The character display of a bench machine looks out through a 65 x 21 mm window in a painted steel front panel, and the cut edge needs a neat dark surround. From the window's centre, M2.5 threads for holding the display wait behind the panel at 38.5 mm left and right, with clearance holes in the panel. A gauge's rim begins 55 mm to the right and a row of keys 30 mm below. The surround is wiped with solvent now and then, carries only the pull of the two screws, and is needed 200 times a year.

This is a flat frame that shows and is wiped with solvent, so it is milled from 2 mm black acetal sheet: that stands the usual wiping solvents, its colour goes right through, and the milled edge needs only deburring. A laser cut from black acrylic would be cheaper, but solvents can craze acrylic, above all at the laser-cut edges and under the screws.

The opening repeats the panel's 65 x 21 mm window, and its 1 mm corners take a cutter of at most 2 mm. The outside is 88 x 32 mm with 4 mm corners. That leaves 11.5 mm at each end, where the screws pass, and 5.5 mm above and below.

The two 2.9 mm holes keep about 4.5 mm of acetal to the window and 4 mm to the end, and a 5 mm screw head lies wholly on the surface. Acetal is tougher than acrylic under a hard-driven screw, but it creeps, so the screws are only nipped up.

CAD program (build123d, mm):

```python
"""Bezel, milled from black acetal sheet."""

from build123d import *

CLEAR = {2.5: 2.9, 3: 3.4, 4: 4.5, 5: 5.5, 6: 6.6}
BEZEL, BEZEL_R, WINDOW, WINDOW_R, BEZEL_SCREW_X = (88, 32, 2), 4, (65, 21), 1, 38.5

with BuildPart() as bezel:
    with BuildSketch():
        RectangleRounded(*BEZEL[:2], BEZEL_R)
        RectangleRounded(*WINDOW, WINDOW_R, mode=Mode.SUBTRACT)
        with GridLocations(2 * BEZEL_SCREW_X, 0, 2, 1):
            Circle(CLEAR[2.5] / 2, mode=Mode.SUBTRACT)
    extrude(amount=BEZEL[2])

result = bezel.part
```
